Sand and small stones leave a sweeping roller at up to 10 m/s, and this part seals the gap between the tunnel's steel side wall and the road. A clamp strip 250 mm long and 22 mm wide holds it by three M6 screws, 74 mm above the road and 20, 105 and 230 mm from the strip's rear end. A side brush takes over the sealing about 285 mm ahead of that rear end. The machine drives over 50 mm speed humps with the part in place. Each machine has one on either side, so 400 are needed a year.

A hump has to push the seal out of the way, which rules out anything stiff. Natural rubber 4 mm thick, die cut, leaves 60 mm free below the clamp strip to fold.

The lower edge stands 3 mm above the road, so on flat ground it doesn't rub. The top edge is flush with the strip. At the rear it ends with the strip. At the front it runs on unsupported for 32 mm, to 282 mm, and so stops just short of the bristles instead of leaving a gap where stones could escape. The front edge leans back 9 mm toward the top.

Three 6.6 mm holes match the screws. As the piece is flat with no marked face, it can be turned over, and one die serves both sides of the machine.

CAD program (CadQuery, mm):

```python
"""Side skirt. It reaches forward to the side brush's tips.

Drawn flat: x runs forward, with the clamp strip's rear end at x = 290; y runs up from the line of the bolts, 74 above the road.
"""

import cadquery as cq

CLEAR = {3: 3.4, 4: 4.5, 5: 5.5, 6: 6.6, 8: 9, 10: 11}
ROLLER_AT = (440, 140)
SKIRT_BOLT_Z = 74
SIDE_SKIRT_X = (290, 540)
SIDE_SKIRT_BOLTS = (SIDE_SKIRT_X[0] + 20, ROLLER_AT[0] - 45, SIDE_SKIRT_X[1] - 20)
SKIRT_T, STRIP_WIDE, SKIRT_GAP = 4, 22, 3  # thickness of the rubber, width of its clamp strip, and height of the rubber's lower edge over the road


def rubber_flap(corners, bolt_z, bolts):
    """Its corners are given from the road; the origin lies on the line of its bolts."""
    return (
        cq.Workplane("XY")
        .polyline([(x, z - bolt_z) for x, z in corners])
        .close()
        .extrude(SKIRT_T / 2, both=True)
        .edges("|Z")
        .fillet(2)
        .faces(">Z")
        .workplane(origin=(0, 0, 0))
        .pushPoints([(x, 0) for x in bolts])
        .hole(CLEAR[6])
    )


(rear, front), top = SIDE_SKIRT_X, SKIRT_BOLT_Z + STRIP_WIDE / 2

result = rubber_flap([(rear, SKIRT_GAP), (front + 32, SKIRT_GAP), (front + 23, top), (rear, top)], SKIRT_BOLT_Z, SIDE_SKIRT_BOLTS)
```
